We need the piece that joins a mower's blade disc to its motor shaft and also carries the bearing of a free-turning plate below. Measure down from the shaft's shoulder.

The shaft is 8 mm with a flat 3.5 mm from its axis, under a 10 mm shoulder. It ends at 23.4 and has an M4 thread in its end. The disc has a 16.2 mm bore and three 4.4 mm holes on a 19 mm radius; its centre is 3 mm thick and its upper face belongs at 5. M4 × 8 screws come from below. The bearing, a 6001 (12 × 28 × 8), fills 16 to 24. A 16 mm washer under the shaft's end screw closes the stack.

It turns at 2300 rpm both ways, with up to 0.33 N m, and takes 150 N sideways through the bearing when the plate hits a stone. Wet grass all round; 40,000 a year.

Disc and bearing must run true to the shaft, which suits one stiff metal piece. It is die-cast in A380, and only the fits and threads are machined.

A flange 50 mm across and 5 mm thick puts the disc's face at its height and holds three tapped M4 holes. Below it a 16 mm neck centres the disc in its bore.

The neck steps down at 16 to a turned seat of 12.01 mm, a light press for the bearing. The seat ends at 23.8, just short of the bearing's face. The end screw's washer therefore presses on the inner ring, the ring on the step, and the hub on the shaft's shoulder: one screw holds the stack.

The bore is cast undersize and broached to 8.04 mm with its flat, which carries the torque. A cast funnel at the top remains as a lead-in for the shaft. At 0.33 N m the three disc screws share only 17 N.

The part in build123d (millimetres):

```python
"""Disc hub. The shaft's shoulder lies at z = 58, and the brief's depths run from there toward -z."""

from functools import cache
from math import atan2, cos, radians, tan
from build123d import *

LEAD_IN = 0.5
DISC_Z = 50
HUB_SCREW_R = 19
SKID_Z = 32
SKID_T = 2


def join(*shapes):
    add(list(shapes), clean=False)


def cut(*shapes):
    add(list(shapes), mode=Mode.SUBTRACT, clean=False)


def outline(points, inset=0.0, z=0.0):
    """A closed wire through corners (x, y, radius), moved inward by inset."""
    corners = [Vector(p[0], p[1], z) for p in points]
    ways = [(b - a).normalized() for a, b in zip(corners, corners[1:] + corners[:1])]
    hand = 1 if sum(a.cross(b).Z for a, b in zip(corners, corners[1:] + corners[:1])) > 0 else -1
    bends = []
    for k, (corner, point) in enumerate(zip(corners, points)):
        u, v = ways[k - 1], ways[k]
        turn = atan2(u.cross(v).Z, u.dot(v))
        corner += Vector(0, 0, hand).cross(u + v).normalized() * (inset / cos(turn / 2))
        if len(point) > 2 and point[2]:
            r = max(point[2] - inset * (hand if turn > 0 else -hand), 0.3)
            reach = r * tan(abs(turn) / 2)
            bends.append((corner - u * reach, corner + (v - u).normalized() * (r / cos(turn / 2) - r), corner + v * reach))
        else:
            bends.append((corner,))
    edges = []
    for bend, after in zip(bends, bends[1:] + bends[:1]):
        edges += [Edge.make_three_point_arc(*bend)] if len(bend) == 3 else []
        edges += [Edge.make_line(bend[-1], after[0])]
    return Wire(edges)


def lean(height, draft):
    return abs(height) * tan(radians(draft))


def block(x0, x1, y0, y1, z0, z1):
    return Solid.make_box(abs(x1 - x0), abs(y1 - y0), abs(z1 - z0), Plane((min(x0, x1), min(y0, y1), min(z0, z1))))


def peg(x, y, z0, z1, d, draft=0.0, on=Plane.XY):
    """A round boss or core pin, d across at z0; it narrows toward z1 by the draft."""
    base = Plane((x, y, z0), x_dir=(1, 0, 0), z_dir=(0, 0, z1 - z0))
    solid = Solid.make_cone(d / 2, d / 2 - lean(z1 - z0, draft), abs(z1 - z0), base) if draft else Solid.make_cylinder(d / 2, abs(z1 - z0), base)
    return solid if on == Plane.XY else solid.moved(on.location)


def turned(profile):
    """A solid of revolution about z from corners (r, z, radius)."""
    return Solid.revolve(Face(outline(profile)).moved(Plane.XZ.location), 360, Axis.Z)


def dee(d, flat, z0, z1):
    """A shaft or bore with one flat."""
    return peg(0, 0, z0, z1, d).cut(block(flat, d, -d, d, min(z0, z1) - 1, max(z0, z1) + 1)).solid()


def funnel(z, way, d):
    """A cast lead-in, which stays when the cored hole under it is broached to d."""
    return peg(0, 0, z - way * 0.2, z + way * 1.8, d + 2 * LEAD_IN + 0.4, 45)


SHAFT_D, SHAFT_FLAT, HUB_TOP, SPIGOT = 8, 3.5, 58, 12
SKID_BEARING_Z = SKID_Z + SKID_T


@cache
def make_disc_hub(stock=0.0):
    with BuildPart() as part:
        seat = SKID_BEARING_Z + 8
        join(turned([(0, SKID_BEARING_Z + 0.2), (SPIGOT / 2 - 0.4 + stock, SKID_BEARING_Z + 0.2), (SPIGOT / 2 + 0.005 + stock, SKID_BEARING_Z + 0.6), (SPIGOT / 2 + 0.005 + stock * 1.5, seat - stock), (7.7, seat - stock), (8, DISC_Z + 3), (24.8, DISC_Z + 3), (25, HUB_TOP), (0, HUB_TOP)]))
        cut(funnel(HUB_TOP, -1, SHAFT_D))
        if stock:
            cut(peg(0, 0, HUB_TOP, SKID_BEARING_Z, 6.8, 1.3))
        else:
            cut(dee(SHAFT_D + 0.04, SHAFT_FLAT + 0.02, 30, 60))
            with PolarLocations(HUB_SCREW_R, 3):
                cut(peg(0, 0, DISC_Z, 60, 4))
    return part.part


result = make_disc_hub()
```
